Behind a toy car's nose stands a board with lamps, infrared emitters and receivers. Light must not stray from one to another, or the car sees a hand that isn't there. x is measured from the middle, z from the floor, and depth forward from the board's face, in mm.

- Board: 0.8 thick, x ±18.9 up to z 20.4, then x ±14 up to z 27. Holes of 1.4 at x ±11.3, z 15.3.
- Headlamps at x ±15.5, z 19; a row of strip lamps at z 13; receivers at x ±10.7, z 25.
- Emitters at x ±17.8, z 13: 2.9 across, rim 3.2, 4.5 long, leads 2.54 apart one above the other. They are soldered after this part is on, with their tips at depth 7.5.
- Room: nose wall at depth 7.8; lens at 4.5 before the headlamps, its edge at x ±14.8 beside the emitters; windscreen at 2.2 at z 27; behind the emitters, from x ±19.4 outward, the wheel arches, at 2.4 at z 10.4.
- 30,000 a year.

Black ABS stops the light, and moulding makes all the walls in one piece. They stand straight off the board, so the tool needs no slides.

A grid 3.5 mm deep, with outer walls of 1.1 mm, gives the strip and each headlamp a cell of its own. Above it, where the windscreen comes close, the walls round the receivers are only 2.1 mm deep.

The emitters are the main source of stray light, so each gets a tube with a 3.3 mm bore that reaches to depth 7.2, just short of the nose wall. Outside it is 5.4 mm across, which leaves 0.3 mm to the lens. The emitter drops in from the front and lands on a seat 3 mm high beside its leads. That puts its tip at 7.5 without a jig.

Two 1.2 mm pegs pass through the board and are heat-staked behind it into 2.1 mm heads, so no screws take up room among the lamps.

CAD program (FreeCAD, mm):

```python
"""Front shroud, drawn with its pegs staked. They are moulded plain, 1.2 across and 2.6 long."""

import math

import FreeCAD as App
import Part
from FreeCAD import Vector

DRAFT = 1
STRIP_Z = 13
EYE_X = 17.8
STAKE_H = 0.6
BOARD_T = 0.8
FRONT_BOARD_Y, FRONT_HALF, BROW_HALF, BROW_Z = -28.5, 18.9, 14, 27
SHROUD_Y, SHROUD_LOW, SHROUD_TOP, SHROUD_WALL = -32, 10.4, 21.4, 1.1
SHROUD_PEGS, SHROUD_PEG_D, SHROUD_HEAD_D = [(11.3, 15.3), (-11.3, 15.3)], 1.2, 2.1
EMITTER_SEAT, SNOOT_BACK, SNOOT_FRONT = 3, 2.7, 7.2  # the emitter's seat and the ends of the tube round it, from the front board
SNOOT_BORE, SNOOT_WALL = 3.3, 0.95


def patch(u0, u1, v0, v1, z, radius):
    """A rounded rectangle at height z, given by its edges."""
    u0, u1 = sorted((u0, u1))
    v0, v1 = sorted((v0, v1))
    corners = [
        (u1 - radius, v0 + radius, -90),
        (u1 - radius, v1 - radius, 0),
        (u0 + radius, v1 - radius, 90),
        (u0 + radius, v0 + radius, 180),
    ]
    arcs = []
    for x, y, start in corners:
        points = []
        for angle in (start, start + 45, start + 90):
            a = math.radians(angle)
            points.append(Vector(x + radius * math.cos(a), y + radius * math.sin(a), z))
        arcs.append(points)
    edges = []
    for i, points in enumerate(arcs):
        edges.append(Part.Arc(*points).toShape())
        edges.append(Part.LineSegment(points[2], arcs[(i + 1) % 4][0]).toShape())
    return Part.Wire(edges)


def drafted(u0, u1, v0, v1, z0, z1, radius):
    """A rounded block, full size at z0 and drafted inwards towards z1."""
    u0, u1 = sorted((u0, u1))
    inset = abs(z1 - z0) * math.tan(math.radians(DRAFT))
    base = patch(u0, u1, v0, v1, z0, radius)
    end = patch(u0 + inset, u1 - inset, v0 + inset, v1 - inset, z1, radius - inset)
    return Part.makeLoft([base, end], True, True)


def discs(places, z, d, height):
    return [Part.makeCylinder(d / 2, height, Vector(x, y, z)) for x, y in places]


def cones(places, z0, z1, d0, d1):
    """Drafted bosses or core pins, d0 across at z0 and d1 at z1."""
    return [Part.makeCone(d0 / 2, d1 / 2, z1 - z0, Vector(x, y, z0)) for x, y in places]


EYES = [(EYE_X, STRIP_Z), (-EYE_X, STRIP_Z)]


def front_shroud(peg_length):
    """Walls off lamps, emitters and receivers. Its x and y are the car's x and z; z = 0 lies on the front board."""
    deep, brow, w = FRONT_BOARD_Y - SHROUD_Y, 2.1, SHROUD_WALL
    rail, rim = SHROUD_PEGS[0][1], FRONT_HALF - w
    cells = [(-14, 14, SHROUD_LOW + w, rail - 0.7), (-10.7, 10.7, rail + 0.7, SHROUD_TOP - w), (-7.4, 7.4, SHROUD_TOP + 0.1, BROW_Z - w)]
    for side in (1, -1):
        cells += [(side * 15.1, side * (FRONT_HALF + 1), SHROUD_LOW - 1, rail - 0.7), (side * 11.9, side * rim, rail + 0.7, SHROUD_TOP - w), (side * 8.5, side * (BROW_HALF - w), SHROUD_TOP + 1.4, BROW_Z - w)]

    shroud = Part.makeBox(2 * BROW_HALF, BROW_Z - SHROUD_TOP + 1, brow, Vector(-BROW_HALF, SHROUD_TOP - 1, 0))
    shroud = shroud.fuse(drafted(-FRONT_HALF, FRONT_HALF, SHROUD_LOW, SHROUD_TOP, 0, deep, 0.8)).removeSplitter()
    for cell in cells:
        shroud = shroud.cut(drafted(*cell, deep, 0, 0.5))

    # A tube round each emitter reaches to the nose; the emitter goes in from the front, down to a seat beside its leads
    shroud = shroud.multiFuse(cones(EYES, SNOOT_BACK, SNOOT_FRONT, SNOOT_BORE + 2 * SNOOT_WALL + 0.2, SNOOT_BORE + 2 * SNOOT_WALL + 0.1)).removeSplitter()
    for pin in cones(EYES, SNOOT_BACK, SNOOT_FRONT, SNOOT_BORE, SNOOT_BORE + 0.1) + cones(EYES, SNOOT_FRONT - 0.3, SNOOT_FRONT, SNOOT_BORE, SNOOT_BORE + 0.5):
        shroud = shroud.cut(pin)
    seats = []
    for side in (1, -1):
        x = min(side * (EYE_X - 1.9), side * (EYE_X - 0.7))
        seats.append(Part.makeBox(1.2, rail - SHROUD_LOW - 0.6, EMITTER_SEAT, Vector(x, SHROUD_LOW + 0.6, 0)))
    shroud = shroud.multiFuse(seats).removeSplitter()
    return shroud.multiFuse(discs(SHROUD_PEGS, -peg_length, SHROUD_PEG_D, peg_length)).removeSplitter()


shroud = front_shroud(BOARD_T)
shroud = shroud.multiFuse(discs(SHROUD_PEGS, -BOARD_T - STAKE_H, SHROUD_HEAD_D, STAKE_H)).removeSplitter()

result = shroud
Part.show(result)
```
